- Needed: 500,000 a year, for a micro servo used indoors at 30 to 70% humidity.
- It turns freely on a fixed steel pin of 1.16 mm and links the motor to the second gear. The datum is the top of the boss round the pin's foot, 2.6 mm across, on which it stands.
- Input: the motor's 8-tooth pinion, module 0.2, 5.6 mm away, with teeth from -0.15 to 1.35 mm. It is pressed on a knurl, which swells it slightly. Ratio 6:1.
- Output: the second gear's 38-tooth wheel, module 0.25, 6.0 mm away on the opposite side, from 1.1 to 2.2 mm. Ratio 3.8:1.
- Pressure angle 22.5°; the 8-tooth pinion has a profile shift of +0.35, the 38-tooth wheel one of -0.35.
- The next gear on the pin starts at 2.6 mm.
- Free radius, apart from the mates: 5.1 mm.
- Load: 5.1 N mm in stall, either way; up to 4,000 rpm.

Two ratios on one axis make this a compound gear: a 48-tooth wheel with a 10-tooth pinion on top, moulded in one piece so that nothing can slip between them. The pinion's teeth carry 5.1 / 1.25 = 4 N, which plain PA6 bears.

The wheel is 0.8 mm thick and ends 0.25 mm below the second gear's wheel, which passes over it. At 9.82 mm across it stays 0.19 mm inside the free radius. The total length of 2.5 mm leaves 0.1 mm of play on the pin.

Nylon grows in damp air, so the wheel's radius is 0.02 mm smaller than the tooth data give. Its teeth are another 0.02 mm thinner, because the motor's pinion swells on its knurl.

The bore is 1.19 mm, for 0.03 mm of running play. Three gates round the wheel keep it round. Their scars lie in wells 0.2 mm deep, which start 1.8 mm from the axis, outside the boss that the gear runs on.

The model, in CadQuery:

```python
"""First gear."""

import cadquery as cq
from math import acos, cos, pi, radians, sin, tan

stage_1 = (0.2, 8, 48, 0.35, 1.35)
stage_2 = (0.25, 10, 38, 0.35, 1.3)
pressure_angle, backlash, root_round = 22.5, 0.03, 0.4  # degrees, mm, modules
pinion_addendum, wheel_addendum, wheel_root_gap = 0.9, 1, 0.06  # modules, modules, mm; the round roots clear the corners of the tips
swell_room = 0.02  # the nylon wheels of gears 1 and 2 swell in damp air, so they are this much smaller in radius
press_room = 0.02  # the motor's pinion grows on its knurl, so the teeth of gear 1's wheel are this much thinner
running_play = 0.03
pin_chamfer = 0.1
pin_d = 1.16
pin_bore_d = pin_d + running_play
gear_1_face = 0.8
gear_1_l = 2.5
gates, gate_r, gate_well_d, gate_well_depth = 3, 2.4, 1.2, 0.2


def polar(r, angle):
    return r * cos(angle), r * sin(angle)


def teeth(z, module, count, shift, addendum, dedendum, turn, thinner=0):
    """Involute spur teeth with fully rounded roots, at height z; the first tooth points along turn (radians)."""
    alpha = radians(pressure_angle)
    pitch_r = module * count / 2
    base_r, tip_r, root_r = pitch_r * cos(alpha), pitch_r + module * (shift + addendum), pitch_r + module * (shift - dedendum)
    start_r = max(base_r, root_r + root_round * module)

    def half(r):
        roll = acos(base_r / r)
        return (pi / 2 + 2 * shift * tan(alpha) - (backlash / 2 + thinner) / module) / count + tan(alpha) - alpha - tan(roll) + roll

    flank = [(r, half(r)) for r in (start_r + share * (tip_r - start_r) for share in (0, 0.1, 0.35, 0.65, 1))]
    step = 2 * pi / count
    outline = cq.Workplane("XY", origin=(0, 0, z)).moveTo(*polar(start_r, turn - half(start_r)))
    for k in range(count):
        middle = turn + k * step
        rise, fall = [polar(r, middle - h) for r, h in flank], [polar(r, middle + h) for r, h in flank[::-1]]
        outline = (
            outline.spline(rise[1:], includeCurrent=True)
            .threePointArc(polar(tip_r, middle), fall[0])
            .spline(fall[1:], includeCurrent=True)
            .threePointArc(polar(root_r, middle + step / 2), polar(start_r, middle + step - half(start_r)))
        )
    return outline.close()


def pinion_teeth(z, stage):
    """A stage's pinion, with a tooth toward +X."""
    return teeth(z, stage[0], stage[1], stage[3], pinion_addendum, stage[4], 0)


def wheel_teeth(z, stage, smaller=0, thinner=0):
    """A stage's wheel, with a gap toward -X; smaller comes off its radius, thinner off each tooth."""
    module, _, count, shift, _ = stage
    return teeth(z, module, count, -shift - smaller / module, wheel_addendum, pinion_addendum + wheel_root_gap / module, pi + pi / count, thinner)


wheel = stage_1
pinion = stage_2
face = gear_1_face
length = gear_1_l
bore = pin_bore_d
thinner = press_room

gear = (
    wheel_teeth(0, wheel, swell_room, thinner)
    .extrude(face)
    .union(pinion_teeth(face, pinion).extrude(length - face))
    .cut(cq.Workplane("XY").circle(bore / 2).extrude(length))
)
gear = gear.faces("<Z").edges(cq.selectors.NearestToPointSelector((0, 0, 0))).chamfer(pin_chamfer)
gate_wells = cq.Workplane("XY").polarArray(gate_r, 0, 360, gates).circle(gate_well_d / 2).extrude(gate_well_depth)
gear = gear.cut(gate_wells)  # sinks the gates' scars

result = gear
```
